Each front corner of an inspection drone carries a lamp that lights ahead, overhead and below. Design the body that holds its three LED panels and sheds their heat.

Datum: centre of the forward panel; x outboard, y rearward, z up.

- Panels: board 21 × 20.4 mm with M2 screws at (4.6, 7.4) and (−4.6, −7.4); cover 25 × 24 mm with M1.6 screws on 20.6 × 19.6 mm. Leads leave 8.8 mm from the centre and need a 3 mm passage.
- Mounting: between two cage plates 45 mm apart, at z ±22.5. M2.5 screws enter from both at (−13.9, 28.8) and (−15.6, 19.0). The plates are rings about the propeller's axis at (−78.5, 100.5), 100.5 mm in outer radius, with a tab 5.6 mm wide round the second screw.
- Propeller: its tips run at radius 88.9 mm about that axis, just above the lower plate. Keep 5 mm from them.
- Behind the forward panel: a bonded finned sink, base 15 × 26 mm, and an M3 temperature probe.
- Heat: 7 W a panel, in air stirred by the propeller beside it.
- The lamp on the other side is mounted upside down.
- 300 a year, outdoors and wet.

Heat decides the material. The upper and lower panels have no sink of their own, so their 7 W must flow through the body to the sink behind the forward one. Aluminium 6061-T6 does this: 12 mm of arm, 25 × 4.5 mm in section, costs about 4.5 K.

The body is a C, 25 mm wide, with an 8 mm web and two 4.5 mm arms. The arms slope 18° from level, so the upper and lower panels also throw light forward. The arms' ends reach z ±25.2, past the plates but outside their edge: they clear the ring by 0.6 mm and the tab by 0.3 mm. Ears 5.5 mm thick lie against the inner faces of both plates. A 4.8 mm chamfer on each ear's inboard rear corner keeps it 5 mm from the propeller's tips. Two screws at each end keep the lamp from turning.

It is milled from three sides, then drilled and tapped in a jig, because the holes lie on faces at several angles. The C is symmetrical about mid-height, so one part serves both sides. Red anodising protects it.

CAD program (CadQuery, mm):

```python
"""Lamp body."""

import math
import cadquery as cq

FRONT_ROTOR = (139, -126)
POST_L = 45
POST_R = 96.5
LAMP_ANGLE = 198
FRONT_ARM = 150  # from the motor toward the hull
LAMP_AT = (217.5, -226.5)
LAMP_W, LAMP_FACE, LAMP_WEB, LAMP_ARM, FACET_L, FACET_SLOPE = 25, 17.7, 8, 4.5, 24.2, 18
EAR_X, EAR_Y, EAR_T, EAR_CHAMFER = (-18, -8), (9, 33), 5.5, 4.8
EAR_TAB = (-15.6, 19)
LAMP_POCKET, LAMP_POCKET_Z = (16, 3.2, 2.5), 14.9
LAMP_COVER_HOLES = (20.6, 19.6)
LED_HOLES = [(4.6, 7.4), (-4.6, -7.4)]
LED_WIRE = (8.8, 0)
LEAD_HOLE = 3  # the leads' crimped contacts pass it before they are pushed into the lamp's plug
THERMISTOR_AT = (9.6, 6)
LAMP_THREAD, LAMP_DRILLED = 4.5, 5.5
PITCH = {1.6: 0.35, 2: 0.4, 2.5: 0.45, 3: 0.5}


def polar(r, angle):
    return cq.Vector(r * math.cos(math.radians(angle)), r * math.sin(math.radians(angle)))


def grid(w, h):
    return [(x * w / 2, y * h / 2) for x in (-1, 1) for y in (-1, 1)]


def tapped_holes(body, plane, points, m, thread, drilled):
    r = (m - PITCH[m]) / 2
    drill = (
        cq.Workplane("XZ")
        .polyline([(0, 0), (m / 2, 0), (m / 2, -thread), (r, -thread), (r, -drilled), (0, -drilled - 0.6 * r)])
        .close()
        .revolve(360, (0, 0, 0), (0, 1, 0))
        .val()
    )
    return body.copyWorkplane(cq.Workplane(plane)).pushPoints(points).cutEach(lambda loc: drill.moved(loc), True)


SIDES = (1, -1)
# Guard angles run from the arm round the outside
LAMP_EAR = cq.Vector(*FRONT_ROTOR) + polar(POST_R, FRONT_ARM - LAMP_ANGLE)
FACET_WAY = polar(1, FACET_SLOPE)
FACETS = [cq.Plane((0, 0, 0), (1, 0, 0), (0, -1, 0))] + [
    cq.Plane(
        (0, FACET_WAY.x * FACET_L / 2, s * (LAMP_FACE + FACET_WAY.y * FACET_L / 2)),
        (1, 0, 0),
        (0, -FACET_WAY.y, s * FACET_WAY.x),
    )
    for s in SIDES
]
EAR_HOLES = [(LAMP_EAR.x - LAMP_AT[0], LAMP_EAR.y - LAMP_AT[1]), EAR_TAB]
LAMP_BACK = cq.Plane((0, LAMP_WEB, 0), (1, 0, 0), (0, 1, 0))


def lamp_profile():
    """The C of the lamp body, in y and z."""
    end = cq.Vector(0, LAMP_FACE) + FACET_WAY * FACET_L
    heel = end + cq.Vector(FACET_WAY.y, -FACET_WAY.x) * LAMP_ARM
    half = [
        (0, LAMP_FACE),
        (end.x, end.y),
        (heel.x, heel.y),
        (LAMP_WEB, heel.y - (heel.x - LAMP_WEB) * FACET_WAY.y / FACET_WAY.x),
    ]
    return half + [(y, -z) for y, z in half[::-1]]


def ear_profile():
    top, rise = POST_L / 2, FACET_WAY.y / FACET_WAY.x
    return [
        (EAR_Y[1], top - EAR_T),
        (EAR_Y[1], top),
        ((top - LAMP_FACE) / rise, top),
        (EAR_Y[0], LAMP_FACE + EAR_Y[0] * rise),
        (EAR_Y[0], top - EAR_T),
    ]


ear = (
    cq.Workplane("YZ", origin=(EAR_X[0], 0, 0))
    .polyline(ear_profile())
    .close()
    .extrude(EAR_X[1] - EAR_X[0])
    .edges("|Z and >Y and <X")
    .chamfer(EAR_CHAMFER)
)

lamp = (
    cq.Workplane("YZ")
    .polyline(lamp_profile())
    .close()
    .extrude(LAMP_W / 2, both=True)
    .edges("|X")
    .filter(lambda e: abs(e.Center().y - LAMP_WEB) < 0.01)
    .fillet(3.2)
    .union(ear)
    .union(ear.mirror("XY"))
)
lamp = (
    lamp.copyWorkplane(cq.Workplane("XZ"))
    .pushPoints([(0, LAMP_POCKET_Z), (0, -LAMP_POCKET_Z)])
    .slot2D(*LAMP_POCKET[:2])
    .cutBlind(-LAMP_POCKET[2])
)
for facet in FACETS:
    lamp = tapped_holes(lamp, facet, grid(*LAMP_COVER_HOLES), 1.6, LAMP_THREAD, LAMP_DRILLED)
    lamp = tapped_holes(lamp, facet, LED_HOLES, 2, LAMP_THREAD, LAMP_DRILLED)
    lamp = lamp.copyWorkplane(cq.Workplane(facet)).pushPoints([LED_WIRE]).hole(LEAD_HOLE, LAMP_WEB + 1)
lamp = (
    lamp.copyWorkplane(cq.Workplane("XY", origin=(0, 0, POST_L / 2)))
    .pushPoints(EAR_HOLES)
    .hole(2.5, POST_L)
)
lamp = tapped_holes(lamp, LAMP_BACK, [THERMISTOR_AT], 3, LAMP_THREAD, LAMP_DRILLED)

result = lamp
```
